- Fixed half of the tilting bracket under a rover's spinning lidar. The user sets the angle by hand and clamps it.
- Datum: the tilt axis, level and 68.2 mm above the tower's flat roof.
- Moving half: an inner bracket 78.7 mm wide, with 1.6 mm friction washers on each side. On each side it carries an M6 pivot screw on the axis, and an M6 clamp screw 28 mm below it when level.
- Tilt: 20° each way, with positive ends.
- Roof: two M6 fixings 44 mm apart, below the axis and parallel to it.
- The clamped joint must hold 4 N m against shocks.
- Outdoors, adjusted often. 20 a year.

Bare 304 stainless suits a part whose clamping faces are rubbed at every adjustment, since no coating can wear off. The yoke is a single U, laser-cut from 3.04 mm sheet and bent twice at 4 mm inside radius.

It is 88 mm wide outside, so 81.9 mm inside: exactly the inner bracket and a washer's thickness on each side. The screws then clamp without first having to bend the cheeks.

Each cheek has a 6.3 mm pivot hole and an arc slot at 28 mm radius, covering 20° each way. The slot's ends are the stops. At a washer friction of 0.2, 4 N m needs 4 / (0.2 × 2 × 0.028) = 360 N of clamping in each slot, which an M6 gives easily.

The foot is 54 mm deep for a steady stand. The cheeks keep that depth for 20 mm, then taper to a 14 mm radius round the pivot, still leaving about 8 mm of metal beyond the slot.

CAD program (CadQuery, mm):

```python
"""Lidar yoke."""

import math
import cadquery as cq

THIN = 3.04
THICK = 4.76
THIN_BEND = 4
CLEAR = {3: 3.4, 4: 4.5, 5: 5.5, 6: 6.6, 10: 11}  # clearance holes
POST_TOP = 1273
ROOF_Z = POST_TOP + THICK
PIVOT_Z = 1346
TILT = 20
LOCK_R = 28
PIVOT_HOLE = 6.3
YOKE_W, YOKE_D, YOKE_R, YOKE_SCREW_X = 88, 54, 14, 22


def bent_block(width, bottom, r):
    """A block from bottom to just above the yoke, its lower edges rounded to the radius r."""
    return (
        cq.Workplane("XY", origin=(0, 0, bottom))
        .box(width, YOKE_D, YOKE_R + 1 - bottom, centered=(True, True, False))
        .faces("<Z")
        .edges("|Y")
        .fillet(r)
    )


def arc_slot(plane, radius, tilt, width):
    """A slot along an arc about the origin, reaching tilt degrees to each side of straight down."""
    def at(r, angle):
        return (r * math.sin(math.radians(angle)), -r * math.cos(math.radians(angle)))

    inner, outer = radius - width / 2, radius + width / 2
    return (
        cq.Workplane(plane)
        .moveTo(*at(outer, -tilt))
        .threePointArc(at(outer, 0), at(outer, tilt))
        .tangentArcPoint(at(inner, tilt), relative=False)
        .threePointArc(at(inner, 0), at(inner, -tilt))
        .tangentArcPoint(at(outer, -tilt), relative=False)
        .close()
    )


def cheek(depth, start, shoulder, centre, radius):
    """A yoke seen from its side: full depth from start to shoulder, then tapering to a round end."""
    reach = math.hypot(depth / 2, centre - shoulder)
    lean = math.atan2(depth / 2, centre - shoulder) - math.asin(radius / reach)
    touch = (radius * math.cos(lean), centre + radius * math.sin(lean))
    return (
        cq.Workplane("YZ")
        .moveTo(*touch)
        .lineTo(depth / 2, shoulder)
        .lineTo(depth / 2, start)
        .lineTo(-depth / 2, start)
        .lineTo(-depth / 2, shoulder)
        .lineTo(-touch[0], touch[1])
        .threePointArc((0, centre + radius), touch)
        .close()
    )


foot = ROOF_Z - PIVOT_Z
yoke = (
    bent_block(YOKE_W, foot, THIN_BEND + THIN)
    .cut(bent_block(YOKE_W - 2 * THIN, foot + THIN, THIN_BEND))
    .intersect(cheek(YOKE_D, foot, foot + 20, 0, YOKE_R).extrude(YOKE_W, both=True))
    .cut(cq.Workplane("YZ").circle(PIVOT_HOLE / 2).extrude(YOKE_W, both=True))
    .cut(arc_slot("YZ", LOCK_R, TILT, PIVOT_HOLE).extrude(YOKE_W, both=True))
    .cut(
        cq.Workplane("XY", origin=(0, 0, foot))
        .pushPoints([(-YOKE_SCREW_X, 0), (YOKE_SCREW_X, 0)])
        .circle(CLEAR[6] / 2)
        .extrude(THIN)
    )
)

result = yoke
```
